The tens and hundreds of a pipette's volume are shown by two identical rings, stacked at 7.5 mm pitch over a units ring. Each moves on by one digit per turn of the ring below. Make one design for both: 10,000 a year.

Heights count from the ring's lower face.
- It turns on a plastic hub, 10.6 mm across and slightly tapered, in a bay of 16.8 mm.
- Digits 3 mm high show through a pane from 1.2 to 5.3 mm.
- Eight-tooth pinions, module 0.75 and 20°, stand 10.5 mm from the axis. The lower one drives this ring, with teeth up to 0.9 mm.
- The upper one takes the carry. Four of its teeth start at 5.8 mm, the other four at 6.9 mm, and all end at 8.4 mm. It must turn a quarter per turn of this ring, and be locked in between.

Only friction loads the ring. It sees steam at 121 °C.

Each ring has three jobs at three heights: it is driven, it shows a digit, and it carries.

At the bottom are 20 teeth. A quarter turn of the pinion moves two of them, 36°, which is one digit of ten. The drum above is 4.1 mm high and fills the pane. At 16.2 mm across it clears the bay by 0.3 mm a side.

Over the drum lies a 15.9 mm rim. The pinion's long teeth rest against it and can't turn. At one gap in the rim two teeth push the pinion round by a quarter. They continue above the rim, up to 7.5 mm, where they also meet its short teeth.

I chose PVDF because it slides easily and stands steam. Every tooth runs along the axis, so a plain core and cavity form the ring without slides. The 10.72 mm bore leaves at least 0.06 mm a side on the hub. On the upper ring the carry teeth stay idle, a small price for sharing the mould.

CAD program (FreeCAD, mm):

```python
"""Number ring."""

import FreeCAD as App
import Part
from FreeCAD import Vector
from math import acos, cos, pi, radians, sin, tan

MODULE = 0.75
RING_TEETH = 20
BACKLASH = 0.3
WHEEL_PLAY = 0.06
RING_PITCH = 7.5
DRUM_R = 8.1
RIM_R = 7.95
RING_ROOT = 6.55
HUB_R = 5.25
GEAR_TOP, DRUM_TOP, RIM_TOP, CARRY_TOP = 1.2, 5.3, 6.4, RING_PITCH  # the drums take digits 3 high

PRESSURE = 20
PITCH_R = MODULE * RING_TEETH / 2
BASE_R = PITCH_R * cos(radians(PRESSURE))


def polar(r, angle):
    return Vector(r * cos(radians(angle)), r * sin(radians(angle)), 0)


def line(a, b):
    return Part.LineSegment(a, b).toShape()


def arc(a, b, c):
    return Part.Arc(a, b, c).toShape()


def flank(r, side, angle):
    """The point at radius r on one side of the tooth at the given angle."""
    involute = lambda at: tan(acos(min(BASE_R / at, 1))) - acos(min(BASE_R / at, 1))
    half = (pi * MODULE - BACKLASH) / 4 / PITCH_R + involute(PITCH_R) - involute(r)
    a = radians(angle) + side * half
    return Vector(r * cos(a), r * sin(a), 0)


def tooth_side(root, tip, side, angle):
    """The edges of one side of a tooth, from the root circle out to the tip."""
    return [
        line(flank(root, side, angle), flank(BASE_R, side, angle)),
        arc(*(flank(r, side, angle) for r in (BASE_R, (BASE_R + tip) / 2, tip))),
    ]


def teeth(root, tip, angles):
    """A root circle with involute teeth at the given angles."""
    edges = []
    for angle, following in zip(angles, angles[1:] + [angles[0] + 360]):
        edges += tooth_side(root, tip, -1, angle)
        edges.append(line(flank(tip, -1, angle), flank(tip, 1, angle)))
        edges += tooth_side(root, tip, 1, angle)[::-1]
        edges.append(arc(flank(root, 1, angle), polar(root, (angle + following) / 2), flank(root, -1, following)))
    return Part.Face(Part.Wire(edges))


def rim_profile(first, second):
    """The rim, open between the middles of the two teeth that carry."""
    tip_1 = (flank(RIM_R, -1, first) + flank(RIM_R, 1, first)) * 0.5
    tip_2 = (flank(RIM_R, -1, second) + flank(RIM_R, 1, second)) * 0.5
    edges = [line(polar(RIM_R, first), tip_1), line(tip_1, flank(RIM_R, 1, first))]
    edges += tooth_side(RING_ROOT, RIM_R, 1, first)[::-1]
    edges.append(arc(flank(RING_ROOT, 1, first), polar(RING_ROOT, 180), flank(RING_ROOT, -1, second)))
    edges += tooth_side(RING_ROOT, RIM_R, -1, second)
    edges += [line(flank(RIM_R, -1, second), tip_2), line(tip_2, polar(RIM_R, second))]
    edges.append(arc(polar(RIM_R, second), polar(RIM_R, 0), polar(RIM_R, first)))
    return Part.Face(Part.Wire(edges))


def ring_body(drum_from):
    """A drum, over it the rim that locks the pinion, and the two teeth that carry."""
    step = 180 / RING_TEETH
    pair = teeth(RING_ROOT, RIM_R, [180 - step, 180 + step])
    drum = Part.makeCylinder(DRUM_R, DRUM_TOP - drum_from, Vector(0, 0, drum_from))
    rim = rim_profile(180 - step, 180 + step).extrude(Vector(0, 0, RIM_TOP - DRUM_TOP))
    rim.translate(Vector(0, 0, DRUM_TOP))
    carry = pair.extrude(Vector(0, 0, CARRY_TOP - RIM_TOP))
    carry.translate(Vector(0, 0, RIM_TOP))
    return drum.multiFuse([rim, carry]).removeSplitter()


gear = teeth(RING_ROOT, DRUM_R - 0.05, [(k + 0.5) * 360 / RING_TEETH for k in range(RING_TEETH)])
part = ring_body(GEAR_TOP).fuse(gear.extrude(Vector(0, 0, GEAR_TOP))).removeSplitter()
part = part.cut(Part.makeCylinder(HUB_R + 0.05 + WHEEL_PLAY, RING_PITCH))

result = part
Part.show(result)
```
